A front wheel of the robot idles on two sealed 6004 bearings (20 × 42 × 12 mm) on a fixed stub axle of 19.98 mm. Something has to keep their inner rings apart. In the hub the two shoulders for the outer rings are 41.0 mm apart, and the bore between them is 37 mm. The inner rings are 27 mm across at their faces, with the seals just outside.

An M10 screw in the axle's end clamps both inner rings toward a shoulder on the axle, with up to 25 kN. However hard it is tightened, the bearings must not be preloaded against each other. The hub turns and the inner rings stand still. Forty a year.

The length is what counts. At exactly 41.0 mm, a small error could let the screw squeeze the balls between inner and outer rings. I make it 41.2 mm, so the outer bearing stands 0.2 mm off its shoulder in the hub and the clamping force runs through inner rings and spacer only.

A plain tube does the rest. Its outside is 25 mm, inside the rings' 27 mm faces, so it can't rub on a seal. The bore is 20.25 mm and slides over the axle. Its 0.5 mm chamfers leave 136 mm² of end face, and 25 kN on that is 184 MPa, which cold-drawn free-cutting steel bears.

It is drilled and parted from 25 mm bright bar, so the outside needs no cut. The ends are faced to length, and zinc keeps rust off.

The model, in CadQuery:

```python
"""Bearing spacer."""

import cadquery as cq

FRONT_HUB_IN = 35
FRONT_HUB_OUT = 30
BEARING_W = 12
BEARING_FLOAT = 0.2  # the outer bearing stands off its shoulder, so that the hub bolt can't preload the pair
STUB_D = 25

SPACER_L, SPACER_BORE = FRONT_HUB_IN + FRONT_HUB_OUT - 2 * BEARING_W + BEARING_FLOAT, 20.25

spacer = (
    cq.Workplane("XY")
    .circle(STUB_D / 2)
    .circle(SPACER_BORE / 2)
    .extrude(SPACER_L)
    .edges(cq.selectors.RadiusNthSelector(0))
    .chamfer(0.5)
)

result = spacer
```
